For glue work, a 30 cc syringe barrel, 25 to 26 mm outside and about 60 g full, rides upright on each side of a dispensing head. It is pushed in and pulled out from the front with one hand. The holder fits on the front face of a 10 mm plate with two M4 threads, 24 mm apart vertically and 26 mm in from the plate's side edge. Behind that plate a cover reaches 16 mm beyond the edge. An emergency stop brakes the head at about 25 m/s². We need 240 a year, left and right together.

A spring clip needs no second hand, and for a few hundred a year printing in PA12 costs no mould. It is built with its jaws lying in the layers, so that bending does not pull the layers apart.

The bore is 24.5 mm, so even the thinnest barrel is gripped. The mouth is 23 mm, and a 26 mm barrel spreads it by 3 mm. With jaws 2 mm thick on a mean radius of 13.25 mm, taken as a half ring, the strain is 3 x 2 / (π x 13.25²), about 1%. The arm stiffens one jaw, so the other bends somewhat more, and its life is to be tested.

Jaws 4 mm thick would be too stiff for one hand. With PA12 at about 1700 N/mm² and a section of 42 x 4³ / 12 = 224 mm⁴, their half ring would take 2 x 1700 x 224 x 3 / (π x 14.25³), about 250 N, to spread by 3 mm at its ends. The mouth's inner edges lie 4 mm further forward, which about halves that; with friction on both jaws, a 26 mm barrel would still need some 100 N to go in, and more to come out, and would be squeezed out of round. At 2 mm the section is 42 x 2³ / 12 = 28 mm⁴, and the half ring takes 2 x 1700 x 28 x 3 / (π x 13.25³), about 39 N. The push falls in step, to 100 x 39 / 250, about 16 N. On its way out the barrel drags the free jaw inward, which may double that to some 30 N, still within one hand's strength. A 25 mm barrel, 0.5 mm over the bore, is gripped with 39 x 0.5 / 3, about 6.5 N, against 0.06 x 25 = 1.5 N in an emergency stop.

The barrel's axis lies 25 mm outside the plate's edge and 12 mm in front of its face, clear of plate and cover. The clip is 42 mm high to keep the barrel upright. It is symmetrical about mid-height, so turned over it serves the other side.

The part in OpenSCAD (millimetres):

```openscad
// Barrel clip. The right clip, on the plate's front face at y = 0; turned upside down it is the left one.
//
// x is from the head's middle, with the plate's side edge at x = 102; z = 0 is the clip's mid-height, and the barrel goes in toward +y.

$fn = 96;
eps = 0.01;

clip_x = 127;
clip_screw_x = 76;
clip_h = 42;
clip_t = 8;
clip_bore = 24.5;  // grips a 30 cc syringe barrel of 25 to 26
clip_mouth = 23;
clear_4 = 4.5;  // clearance hole for M4
hole_pitch = 24;
centre = [clip_x, -12];

module opening(us, vs, r) {
    offset(r) offset(delta = -r)
        translate([us[0], vs[0]])
            square([us[1] - us[0], vs[1] - vs[0]]);
}

module profile() {
    difference() {
        union() {
            opening([clip_screw_x - 8, clip_x - 8], [-clip_t, 0], 1);
            translate(centre)
                circle(d = clip_bore + 4);  // jaws thin enough to spread with one hand
        }
        translate(centre) {
            circle(d = clip_bore);
            translate([-clip_mouth / 2, -clip_bore])
                square([clip_mouth, clip_bore]);
        }
    }
}

difference() {
    linear_extrude(clip_h, center = true) profile();

    for (z = [-hole_pitch / 2, hole_pitch / 2])
        translate([clip_screw_x, eps, z])
            rotate([90, 0, 0])
                cylinder(d = clear_4, h = clip_t + 2 * eps);
}
```
